The body of a lathe chuck guides three jaws and the piston that drives them. Heights run forward from the back plate's face.

- Plate: 170 mm register, 5 mm engaged; six M12 bolts on 133.4 mm, 45° and 75° round from each jaw; three M6 on 150 mm, midway between jaws.
- Piston: 84.99 mm across, 52 mm long, its rear end travelling from 1.2 to 22.2 mm.
- Jaws, 120° apart, sliding radially: 34.95 mm wide from 31.3 mm forward; ribs 52.4 mm across, 16.95 mm high, centred at 53.5 mm.
- Jaw stops: M12 x 25 cap screws from behind, 66 mm from the axis, tips at 39 mm.
- Cover: 110 mm, seated at 71 mm; three M5 on 97 mm, midway between jaws.
- Each jaw's ribs press with 38 kN forward at the inner end and rearward at the outer.
- Top jaws sweep from 84 mm; swing 240 mm.
- The whole chuck weighs 20 kg and turns at up to 4,760 rpm.
- Rim and face true within 0.03 mm; M10 eye bolt for lifting.
- 2,000 a year.

The rib loads and the sliding fits decide this part. I choose 42CrMo4, forged as a ring, turned, milled, then quenched and tempered through, so the slot roots are as strong as the surface. Recess, bore, rim, face and ways are ground afterwards.

The body is 210 mm across and 85 mm long, leaving a 20 mm wall round the recess. Its front face is at 80 mm, clear of the top jaws.

Each way is 35 mm wide with a 53 x 17 mm cross slot, giving the jaw 0.05 mm of play. It runs from bore to rim, so a T-slot cutter passes through. The slot corners are R1.5 to ease the stress there. The lip ahead of the slot is 18 mm thick, but 9 mm under the cover recess, which is the weak place.

The M12 heads sink into 19 mm counterbores, 15 mm deep. The stop screws get 11.5 mm of thread, and their heads sit 2 mm clear of the plate. Two shallow rings on the front help in setting top jaws.

The rim has three M10 holes, 20 mm deep, midway between the jaws at 60°, 180° and 300°. The eye bolt needs only one, but a single hole takes about 12 g out of the rim at a radius of 93 mm, or 1,100 g mm, where grade G6.3 allows the chuck about 250 g mm at full speed. Three equal holes, 120° apart, cancel out.

The part in CadQuery (millimetres):

```python
"""Body. z = 0 is its rear end, 5 mm behind the back plate's face."""

import math

import cadquery as cq

JAW_ANGLES = (0, 120, 240)
CORNER_R = 1.5  # in the loaded corners of the rib slots
COARSE = {4: 0.7, 5: 0.8, 6: 1, 8: 1.25, 10: 1.5, 12: 1.75, 20: 2.5}  # ISO metric pitches
BODY_D, BODY_H, BORE_D = 210, 85, 85
FACE_CHAMFER, CHAMFER, EDGE = 2, 1, 0.4
COVER_D, COVER_DEEP = 110, 9
COVER_PCD, COVER_M, COVER_TAP = 97, 5, 8  # for the cover's screws
RING_DS, RING_DEEP = (130, 150), 0.3  # V rings that the top jaws are set by
RECESS_D, RECESS_DEEP = 170, 5  # power chuck 8 in: 170 H6 x 5
BOLT_PCD, BOLT_ANGLES = 133.4, (45, 75)  # six M12, as an A2-6 nose
BOLT_D, BOLT_HEAD_D, BOLT_HEAD_DEEP = 13, 19, 15
ADAPTER_PCD, ADAPTER_M, ADAPTER_TAP = 150, 6, 12  # for the spindle adapter's screws
BETWEEN_JAWS = 60
EYE_M, EYE_TAP, EYE_Z = 10, 20, 45  # in the rim, for a DIN 580 eye bolt while the chuck is mounted; three, for balance
WAY_W, WAY_Z, WAY_R = 35, 36, 1
RIB_W, RIB_Z, RIB_H = 53, 50, 17
STOP_R = 66
STOP_M = 12
STOP_HEAD_D = 20
STOP_SEAT_Z = 19
STOP_SHANK_D, STOP_THREAD_Z = 13, 24.5  # room for the plain shank under its head


def radial(angle, r, z):
    """A place on a round face, with its z outward."""
    x, y = math.cos(math.radians(angle)), math.sin(math.radians(angle))
    return cq.Plane(origin=(r * x, r * y, z), xDir=(0, 0, -1), normal=(x, y, 0))


def tapped_hole(places, m, deep):
    """A blind thread, drilled three pitches deeper."""
    return places.cboreHole(m - COARSE[m], m, deep, deep + 3 * COARSE[m])


r = BODY_D / 2
body = (
    cq.Workplane("XZ")
    .polyline([
        (BORE_D / 2, RECESS_DEEP + CHAMFER), (BORE_D / 2 + CHAMFER, RECESS_DEEP), (RECESS_D / 2, RECESS_DEEP),
        (RECESS_D / 2, EDGE), (RECESS_D / 2 + EDGE, 0), (r - CHAMFER, 0), (r, CHAMFER),
        (r, BODY_H - FACE_CHAMFER), (r - FACE_CHAMFER, BODY_H), (COVER_D / 2, BODY_H),
        (COVER_D / 2, BODY_H - COVER_DEEP), (BORE_D / 2 + EDGE, BODY_H - COVER_DEEP),
        (BORE_D / 2, BODY_H - COVER_DEEP - EDGE),
    ])
    .close()
    .revolve(360, (0, 0, 0), (0, 1, 0))
)
rings = (
    cq.Workplane("XZ")
    .pushPoints([(d / 2, BODY_H) for d in RING_DS])
    .polygon(4, 2 * RING_DEEP)
    .revolve(360, (0, 0, 0), (0, 1, 0))
)
body = body.cut(rings)

# ways
way = (
    cq.Workplane("XY", origin=(0, 0, WAY_Z))
    .box(r, WAY_W, BODY_H, centered=(False, True, False))
    .edges("|X")
    .fillet(WAY_R)
)
rib = (
    cq.Workplane("XY", origin=(0, 0, RIB_Z))
    .box(r, RIB_W, RIB_H, centered=(False, True, False))
    .edges("|X")
    .fillet(CORNER_R)
)
way = way.union(rib)
for angle in JAW_ANGLES:
    body = body.cut(way.rotate((0, 0, 0), (0, 0, 1), angle))

face = cq.Workplane("XY", origin=(0, 0, BODY_H))
countersink = cq.Solid.makeCone(
    BOLT_HEAD_D / 2, BOLT_HEAD_D / 2 + EDGE, EDGE, pnt=cq.Vector(0, 0, -EDGE)
)
for angle in BOLT_ANGLES:
    body = (
        body.copyWorkplane(face)
        .polarArray(BOLT_PCD / 2, angle, 360, 3)
        .cboreHole(BOLT_D, BOLT_HEAD_D, BOLT_HEAD_DEEP)
    )
    body = body.cut(
        face.polarArray(BOLT_PCD / 2, angle, 360, 3).eachpoint(lambda loc: countersink.moved(loc), True)
    )

cover_seat = cq.Workplane("XY", origin=(0, 0, BODY_H - COVER_DEEP))
body = tapped_hole(
    body.copyWorkplane(cover_seat).polarArray(COVER_PCD / 2, BETWEEN_JAWS, 360, 3), COVER_M, COVER_TAP
)
recess = cq.Workplane(cq.Plane(origin=(0, 0, RECESS_DEEP), xDir=(1, 0, 0), normal=(0, 0, -1)))
body = tapped_hole(
    body.copyWorkplane(recess).polarArray(ADAPTER_PCD / 2, BETWEEN_JAWS, 360, 3), ADAPTER_M, ADAPTER_TAP
)
for angle in JAW_ANGLES:
    rim = cq.Workplane(radial(angle + BETWEEN_JAWS, r, EYE_Z))
    body = tapped_hole(body.copyWorkplane(rim).pushPoints([(0, 0)]), EYE_M, EYE_TAP)

for d, z in ((STOP_HEAD_D, STOP_SEAT_Z), (STOP_SHANK_D, STOP_THREAD_Z), (STOP_M, WAY_Z)):
    body = body.cut(cq.Workplane("XY").polarArray(STOP_R, 0, 360, 3).circle(d / 2).extrude(z))

result = body
```
